The rotor of a small drone motor is a steel sleeve with magnets inside; this part closes its top and drives the shaft. Zero is the sleeve's upper end. The sleeve is 25.8 mm inside and 27.8 mm outside. The shaft is 3.167 mm, and a washer on the upper bearing meets the cap at 2.7 mm above zero.

A fixed tube, 10 mm across, rises to 2.2 mm, and a stator 22 mm across reaches up to -1.5 mm; its coils, 20 mm across, reach -0.1 mm. Fourteen magnets, each 3 mm wide and 1.5 mm thick, have their tops at -2 mm and must be evenly spaced while their glue sets. The propeller adapter begins at 7 mm. Torque is 0.11 N m at up to 10,000 rpm, and cooling air must leave through the top. Make 18,000 a year.

Shaft and sleeve must run true to each other, so the spigot, hollow and shaft bore are turned in one chucking from 6061-T6.

The spigot is 25.87 mm, a 0.07 mm press in the sleeve, whose end bears on the cap's rim. The shaft bore is 3.147 mm, a 0.020 mm press with 3.5 mm of full contact. With retaining compound at 10 MPa it holds π x 3.167 x 3.5 x 10 x 1.58 = 550 N mm, five times the torque.

A cone with 1.7 to 2 mm of wall, thinnest at the spigot, joins the rim to the hub and clears the fixed tube and the coils. Four 6.4 mm vents let air out and leave 5.5 mm of metal between them. The hub ends at 6.5 mm, 0.5 mm below the adapter.

Fourteen slots, 3.25 mm wide and 1 mm deep, are milled in the spigot's end. They space the magnets, so gluing needs no separate comb. Anodising follows. A film 0.01 mm thick grows about 0.005 mm out of each face, so the spigot is turned to 25.86 mm and the shaft bore to 3.157 mm; the press sizes above are those after anodising.

The part in FreeCAD (millimetres):

```python
"""Rotor cap. From the face that the sleeve bears on."""

import math

import FreeCAD as App
import Part
from FreeCAD import Vector

MOTOR_D, MOTOR_H = 27.8, 27
SHAFT_D = 3.167
SHIM_T = 0.5
TUBE_TOP = 22.7
SLEEVE_Z, SLEEVE_H, SLEEVE_BORE = 5.5, 15, 25.8
MAGNETS = 14
MAGNET_T = 1.5
CAP_Z = SLEEVE_Z + SLEEVE_H
CAP_RIM, CAP_FLAT_D, CAP_FLAT_Z, HUB_D, HUB_BLEND = 0.8, 14, 25.5, 7.5, 0.6
SPIGOT_D, SPIGOT_BORE, SPIGOT_H, CAP_BORE, CAP_ROOF_D = SLEEVE_BORE + 0.07, 23.8, 2, SHAFT_D - 0.02, 14
COMB_H, COMB_SLOT = 1, 3.25  # teeth on the spigot's end, which space the magnets while their glue sets
CAP_ROOF_Z = TUBE_TOP + SHIM_T
VENTS, VENT_D, VENT_R = 4, 6.4, 8.4
EDGE = 0.3  # lead-in and broken edges

r, bore, top, roof, flat, end = MOTOR_D / 2, CAP_BORE / 2, MOTOR_H - CAP_Z, CAP_ROOF_Z - CAP_Z, CAP_FLAT_Z - CAP_Z, -SPIGOT_H - COMB_H
axis = Vector(0, 0, 1)

# half section, from the top of the hub's blend round to its foot
points = [Vector(x, 0, z) for x, z in (
    (HUB_D / 2, flat + HUB_BLEND), (HUB_D / 2, top - EDGE), (HUB_D / 2 - EDGE, top), (bore + EDGE, top), (bore, top - EDGE),
    (bore, roof), (CAP_ROOF_D / 2, roof), (SPIGOT_BORE / 2, 0),
    (SPIGOT_BORE / 2, end), (SPIGOT_D / 2 - EDGE, end), (SPIGOT_D / 2, end + EDGE), (SPIGOT_D / 2, 0), (r, 0), (r, CAP_RIM),
    (CAP_FLAT_D / 2, flat), (HUB_D / 2 + HUB_BLEND, flat))]
k = HUB_BLEND * (1 - math.sqrt(0.5))
blend = Part.Arc(points[-1], Vector(HUB_D / 2 + k, 0, flat + k), points[0]).toShape()
profile = Part.Wire(Part.makePolygon(points).Edges + [blend])
cap = Part.Face(profile).revolve(Vector(0, 0, 0), axis, 360)

vent = Part.makeCylinder(VENT_D / 2, top - end, Vector(VENT_R, 0, end))
cap = cap.cut([vent.rotated(Vector(0, 0, 0), axis, i * 360 / VENTS) for i in range(VENTS)])

slot = Part.makeBox(2 * MAGNET_T, COMB_SLOT, COMB_H, Vector(SPIGOT_BORE / 2 - MAGNET_T, -COMB_SLOT / 2, end))
cap = cap.cut([slot.rotated(Vector(0, 0, 0), axis, i * 360 / MAGNETS) for i in range(MAGNETS)])

result = cap
Part.show(result)
```
